Hanging from the front of a cylinder's sliding table, this part shields the lifted cover band and passes the end stops' force into the table: 1.6 kN on average along the stroke, struck at y −36, z 81 on a steel plate at either end. In the machine's axes (x from the table's middle, y rearward, z up from the base), the table offers an upright seat at y −30 above z 85, with M5 threads at x ±52 and 6 mm dowels standing out 8 mm at x ±20, all at z 92.5; below it a thrust fork comes forward to y −29.5. The cover band, 19 mm wide, rises to 43 mm from the bore's axis at y −4, z 30, along a line leaning 50° forward, and a driver's lug beside it to 43.4 mm; the end plates bring M4 screws at (−39, 91) and (−40, 66), and 1,500 aprons are made a year.

The shape is the same along its whole length, so it is extruded in 6063-T6, sawn to 160 mm, milled and anodised.

Two dowels take the stopping force, since screws would let the apron creep. Each carries 800 N along the stroke and, from the 11.5 mm lever, 1,600 × 11.5 / 40 = 460 N across it: 33 MPa in all. The M5 screws only hold it on. Their heads sink in recesses 6 mm deep.

At the seat it is 18 mm thick, enough for dowel holes 8.5 mm deep. Below the seat the back is relieved by 0.4 mm, so only the milled face bears and the fork stays clear.

The underside slopes with the slot at 44.2 mm from the bore's axis. That leaves 1.2 mm over the lifted band and 0.8 mm over the lug. In front of the band the apron runs down to z 42 as a lip 3.2 mm thick. The ends have M4 threads 9 mm deep for the plates.

CAD program (CadQuery, mm):

```python
"""Apron. Hangs down over the slot, and carries the stop plates."""

import math
import cadquery as cq

BORE_Y, BORE_Z = -4, 30
SLOT_LEAN = 50  # the slot leans forward, beside the guide; about the bore's axis, v runs out through the slot and u up across it
PITCH = {3: 0.5, 4: 0.7, 5: 0.8, 6: 1.0}
TAP_DRILL = {3: 2.5, 4: 3.3, 5: 4.2, 6: 5.0}
CLEARANCE = {3: 3.4, 4: 4.5, 5: 5.5, 6: 6.6}
DRILL_POINT = 140
REAM_STOCK, REAM_ROOM, DOWEL_PLAY, DOWEL_LEAD = 0.2, 1, 0.03, 0.4
CARRIAGE_HALF, PLATE_T = 85, 5
APRON_HALF = CARRIAGE_HALF - PLATE_T
CARRIAGE_FRONT = -48
CARRIAGE_BOTTOM = 42
CARRIAGE_TOP = 99.5
SLOPE_Y, SLOPE_Z = -25, 97  # the top falls away toward the front
SEAM_Y, SEAM_RELIEF = -30, 0.4  # the apron's seat on the carriage
LIP_Z = 85
TUNNEL_V, TUNNEL_FRONT = 44.2, -44.8  # the lifted cover band's way behind the apron
APRON_SCREW_X = 52
APRON_SCREW_Z = 92.5
APRON_RECESS_D = 10
APRON_RECESS = 6
APRON_DOWEL, APRON_DOWEL_X = (6, 16), 20  # they take the absorbers' force
PLATE_SCREWS = [(-39, 91), (-40, 66)]
PLATE_THREAD = 9
SIDES = (-1, 1)  # left and right of the apron's middle
LEAN_SIN, LEAN_COS = math.sin(math.radians(SLOT_LEAN)), math.cos(math.radians(SLOT_LEAN))


def drill_depth(size, thread):
    """Depth of the tap drill under a blind thread."""
    return thread + 2 * PITCH[size]


def dowel_depth(dowel):
    return dowel[1] / 2 + 0.5


def dowel_hole(dowel, play=0):
    """A reamed hole with a lead-in for half of a dowel, from y = 0 toward -y."""
    r, depth = (dowel[0] + play) / 2, dowel_depth(dowel)
    drill_r = (dowel[0] - REAM_STOCK) / 2
    point = drill_r / math.tan(math.radians(DRILL_POINT / 2))
    return (
        cq.Workplane("XY")
        .polyline([
            (0, 0), (r + DOWEL_LEAD, 0), (r, -DOWEL_LEAD), (r, -depth), (drill_r, -depth),
            (drill_r, -depth - REAM_ROOM), (0, -depth - REAM_ROOM - point),
        ])
        .close()
        .revolve(360, (0, 0), (0, 1))
    )


def from_slot(u, v):
    """The (y, z) of a point that is given across and along the slot."""
    return BORE_Y + u * LEAN_COS - v * LEAN_SIN, BORE_Z + u * LEAN_SIN + v * LEAN_COS


def on_slope(v, y):
    """Where the plane square to the slot at v meets that y."""
    return from_slot((y - BORE_Y + v * LEAN_SIN) / LEAN_COS, v)


def top_z(y):
    """Height of the carriage's sloping top."""
    return CARRIAGE_TOP - (CARRIAGE_TOP - SLOPE_Z) * (SLOPE_Y - y) / (SLOPE_Y - CARRIAGE_FRONT)


back = SEAM_Y - SEAM_RELIEF
tunnel_top = on_slope(TUNNEL_V, back)

# the extruded section, in (y, z)
apron = (
    cq.Workplane("YZ")
    .polyline([
        (CARRIAGE_FRONT, CARRIAGE_BOTTOM), (TUNNEL_FRONT, CARRIAGE_BOTTOM), on_slope(TUNNEL_V, TUNNEL_FRONT), tunnel_top,
        (back, LIP_Z), (SEAM_Y, LIP_Z), (SEAM_Y, top_z(SEAM_Y)), (CARRIAGE_FRONT, SLOPE_Z),
    ])
    .close()
    .extrude(APRON_HALF, both=True)
    .edges("|X and (<Y or <Z)")
    .fillet(1)
    .edges(cq.selectors.NearestToPointSelector((0, *tunnel_top)))
    .fillet(1)
)

# recesses for the screws' heads
apron = (
    apron.copyWorkplane(cq.Workplane("XZ", origin=(0, CARRIAGE_FRONT, 0)))
    .pushPoints([(s * APRON_SCREW_X, APRON_SCREW_Z + APRON_RECESS_D / 2) for s in SIDES])
    .slot2D(2 * APRON_RECESS_D, APRON_RECESS_D, 90)
    .cutBlind(-APRON_RECESS)
    .pushPoints([(s * APRON_SCREW_X, APRON_SCREW_Z) for s in SIDES])
    .hole(CLEARANCE[5])
)

for s in SIDES:
    apron = apron.cut(dowel_hole(APRON_DOWEL, DOWEL_PLAY).translate((s * APRON_DOWEL_X, SEAM_Y, APRON_SCREW_Z)))

# tapped holes for the stop plates
for s in SIDES:
    end = cq.Plane(origin=(s * APRON_HALF, 0, 0), xDir=(0, 1, 0), normal=(s, 0, 0))
    apron = (
        apron.copyWorkplane(cq.Workplane(end))
        .pushPoints([(y, s * z) for y, z in PLATE_SCREWS])
        .cboreHole(TAP_DRILL[4], 4, PLATE_THREAD, drill_depth(4, PLATE_THREAD))
    )

result = apron
```
